This is the ceiling of a delivery robot's compartment, and it also ties the tower's two side frames together. Positions are from the tower's axis; heights are from the part's top.

The frames' inner faces are 290 mm apart. Their M4 screws sit 14 mm down, at 88 and 60 mm in front and 10 and 32 mm behind; the rear pairs also hold the robot's head. The rear cover is screwed on (M4) 176 mm behind, 60 to each side, 14 mm down. A button panel stands on top, on two M4 screws 142 mm behind and 40 to each side. A 108 mm lamp shines down from 10 mm in front, on M3 screws 60 to each side.

In front, a sliding door's back curves at a radius of 122 mm; the door's sides run straight out from the axis at 48° to each side of the middle, and the corners between are rounded to 26 mm. A rubber safety edge, 8 mm wide, is pushed 5 mm onto the part and must stay 2.5 mm off the door. A palm strikes the panel forward with 100 N, 30 mm up. Volume: 2,000 a year.

All these neighbours meet on three sides and the top, so a tray with its edges folded down gives each a face to screw to. It is cut by laser and bent in 1.9 mm DC01.

The flanges are 22 mm deep. The side ones fit between the frames and end just behind the last frame screws; the back one is 144 mm wide and takes the rear cover. All nuts are clinched in, because nobody can hold a loose nut once the compartment's liner is in place.

The front edge keeps 5.5 mm off the door's back and follows its curve. With 5 mm of the rubber's 8 on the sheet, 3 mm are left in front and the 2.5 mm gap remains.

Behind the side flanges the flat sheet carries the button panel. The blow bends it with 100 × 30 = 3,000 N mm. At the panel's screws the section is 238 × 1.9² / 6 = 143 mm³, so the stress is 21 MPa. A 100 by 10 mm slot lets the lamp shine through.

CAD program (OpenSCAD, mm):

```openscad
// Roof. Its top lies at z = 862, the tower's axis is z, and the door is toward -y.

$fn = 96;
eps = 0.1;

SIDES = [1, -1];
DOOR_R = 196;
DOOR_INNER_R = 122;
DOOR_HALF = 48;
DOOR_CORNER = 26;
THIN = 1.9;
CLINCH_3 = 4.2;  // shank
CLINCH_4 = 5.4;
FRAME_X = 145;
FRAME_YS = [-105, 45];
ROOF_Z = 862;
FRAME_BACK_Y = 176;
FLANGE = 22;
FLANGE_HOLE = 14;
ROOF_SCREW_YS = [-88, -60];
HEAD_SCREW_YS = [10, 32];
WELL_X = 60;
CABIN_LAMP_Y = -10;
CABIN_LAMP_X = 60;
TRAY_SETBACK = 5.5;
HATCH_FEET = [40, 142];

// A point at a bearing from the door's middle, positive toward +x.
function polar(r, bearing) = [r * sin(bearing), -r * cos(bearing)];

function arc(centre, r, from, to) =
    [for (k = [0:24]) let (a = from + (to - from) * k / 24) centre + r * [cos(a), sin(a)]];

// Rounds the outer corners of a profile.
module rounded(r) {
    offset(r = r) offset(delta = -r) children();
}

// The door as seen from above, open toward the outside.
module door_plan(grow) {
    apex = [0, grow / sin(DOOR_HALF)];
    rounded(DOOR_CORNER + grow)
        difference() {
            polygon([apex, apex + polar(400, -DOOR_HALF), apex + polar(400, DOOR_HALF)]);
            circle(DOOR_INNER_R - grow, $fn = 360);
        }
}

// Section of a flange folded down from the plate, with its outer face at edge.
module folded(edge) {
    low = ROOF_Z - FLANGE;
    end = edge - THIN / 2 - 10;
    centre = [edge - 2 * THIN, ROOF_Z - 2 * THIN];
    polygon([
        [edge, low],
        each arc(centre, 2 * THIN, 0, 90),
        [end, ROOF_Z],
        [end, ROOF_Z - THIN],
        each arc(centre, THIN, 90, 0),
        [edge - THIN, low]
    ]);
}

// The plate's front edge follows the door.
module outline() {
    x = FRAME_X - THIN / 2;
    y = FRAME_BACK_Y - THIN / 2;
    rounded(2)
        difference() {
            rounded(20)
                polygon([
                    [x - 4, -DOOR_R], [x - 4, y - 48], [x - 50, y - 4],
                    [50 - x, y - 4], [4 - x, y - 48], [4 - x, -DOOR_R]
                ]);
            door_plan(TRAY_SETBACK);
        }
}

// A plate between the frames with its sides and back folded down.
module tray() {
    start = FRAME_YS[0] + 7;
    flange_end = FRAME_YS[1] - 3;

    translate([0, 0, ROOF_Z - THIN])
        linear_extrude(THIN) outline();
    for (side = [0, 1])
        mirror([side, 0, 0])
            translate([0, flange_end, 0])
                rotate([90, 0, 0])
                    linear_extrude(flange_end - start) folded(FRAME_X);
    translate([-72, 0, 0])
        rotate([90, 0, 90])
            linear_extrude(144) folded(FRAME_BACK_Y);
}

difference() {
    tray();

    // Screws through the side flanges
    for (y = concat(ROOF_SCREW_YS, HEAD_SCREW_YS))
        translate([0, y, ROOF_Z - FLANGE_HOLE])
            rotate([0, 90, 0])
                cylinder(h = 2 * (FRAME_X + eps), d = CLINCH_4, center = true);

    // Wells in the back flange
    for (side = SIDES)
        translate([side * WELL_X, FRAME_BACK_Y + eps, ROOF_Z - FLANGE_HOLE])
            rotate([90, 0, 0])
                cylinder(h = 2 * THIN, d = CLINCH_4);

    // Hatch feet, cabin lamp screws and the lamp's opening
    translate([0, 0, ROOF_Z - THIN - eps])
        linear_extrude(THIN + 2 * eps) {
            for (side = SIDES) {
                translate([side * HATCH_FEET[0], HATCH_FEET[1]]) circle(d = CLINCH_4);
                translate([side * CABIN_LAMP_X, CABIN_LAMP_Y]) circle(d = CLINCH_3);
            }
            translate([0, CABIN_LAMP_Y])
                rounded(3) square([100, 10], center = true);
        }
}
```
